Between the cylinder body and each end cover of an air-driven valve actuator lies a seal that must keep in up to 8 bar, from -20 to 80 °C, against flat metal faces in light grease. It sits in a groove of the cover, 2 mm wide and 1.6 mm deep, whose centreline is a circle of radius 27.7 mm about the bore axis with four bulges of radius 3.7 mm, centred 20.5 mm to either side and 24 mm above and below that axis, blended in at 3 mm. The actuator takes two, so 40,000 are needed a year, and fitters replace them on site.

No stock O-ring follows four tight bulges reliably, so the seal is moulded to the groove's own loop in NBR, which suits the grease and the temperatures. It then drops in without being stretched or pushed into corners.

The section is taller than it is wide: 2 mm high in a 1.6 mm groove gives 20% squeeze, and 1.3 mm wide leaves room for the rubber to spread. It fills about three quarters of the groove, so the metal faces can close fully. The edges are rounded to 0.5 mm.

The mould parts halfway up the sides. Any flash then lies in the groove's free space and not on the two sealing faces. The section is the same on both faces, so the seal can go in either way up.

The model, in FreeCAD:

```python
"""Cap seal."""

from math import atan2, cos, degrees, hypot, radians, sin, sqrt
import FreeCAD as App
import Part
from FreeCAD import Vector

body_h = 80
axis_z = body_h / 2
duct_y, duct_z = -20.5, 64     # air passage along the body, which a bulge of the seal goes round; its z is from the body's underside
seal_path_r, seal_lobe_r, seal_blend = 27.7, 3.7, 3       # the seal's loop round bore and passage
seal_w, seal_h, seal_edge_r = 1.3, 2, 0.5     # squeezed by 20 %
duct_r = hypot(duct_y, duct_z - axis_z)
duct_angles = sorted(degrees(atan2(j * (duct_z - axis_z), i * duct_y)) for i in (1, -1) for j in (1, -1))     # a cap fits either end, either way up


def arc(a, b, c):
    """An arc through three points."""
    return Part.Arc(a, b, c).toShape()


def line(a, b):
    """A straight edge."""
    return Part.LineSegment(a, b).toShape()


def lobe_points(angle):
    """The points of one bulge, counterclockwise, from the bore's circle and back to it."""
    blend_v = seal_lobe_r + seal_blend
    blend_u = sqrt((seal_path_r + seal_blend) ** 2 - blend_v ** 2)
    centre = Vector(blend_u, blend_v, 0)
    to_circle = centre * (-1 / centre.Length)
    to_line = Vector(0, -1, 0)
    middle = to_circle + to_line
    middle.normalize()
    side = [
        centre + to_circle * seal_blend,
        centre + middle * seal_blend,
        centre + to_line * seal_blend,
        Vector(duct_r, seal_lobe_r, 0),
    ]
    points = [Vector(p.x, -p.y, 0) for p in side]
    points.append(Vector(duct_r + seal_lobe_r, 0, 0))
    points += reversed(side)
    turn = App.Rotation(Vector(0, 0, 1), angle)
    return [turn.multVec(p) for p in points]


def seal_loop():
    """The path of the cap seal round the bore and the passages."""
    lobes = [lobe_points(angle) for angle in duct_angles]
    edges = []
    for n, p in enumerate(lobes):
        following = lobes[(n + 1) % len(lobes)][0]
        middle = p[8] + following
        middle.normalize()
        edges += [
            arc(p[0], p[1], p[2]),
            line(p[2], p[3]),
            arc(p[3], p[4], p[5]),
            line(p[5], p[6]),
            arc(p[6], p[7], p[8]),
            arc(p[8], middle * seal_path_r, following),
        ]
    return Part.Wire(edges), lobes[0][0]


def seal_section():
    """The seal's rounded section, upright on XZ round the origin."""
    corners = []
    for i, j, angle in ((1, 1, 0), (-1, 1, 90), (-1, -1, 180), (1, -1, 270)):
        centre = Vector(i * (seal_w / 2 - seal_edge_r), 0, j * (seal_h / 2 - seal_edge_r))
        corners.append([centre + Vector(cos(radians(a)), 0, sin(radians(a))) * seal_edge_r
                        for a in (angle, angle + 45, angle + 90)])
    edges = []
    for n, p in enumerate(corners):
        edges += [arc(*p), line(p[2], corners[(n + 1) % 4][0])]
    return Part.Wire(edges)


path, start = seal_loop()
section = seal_section()
# the path starts on the bore's circle, so the section stands along the radius there
section.Placement = App.Placement(start, App.Rotation(Vector(0, 0, 1), degrees(atan2(start.y, start.x))))
ring = path.makePipeShell([section], True, False)

result = ring.removeSplitter()
Part.show(result)
```
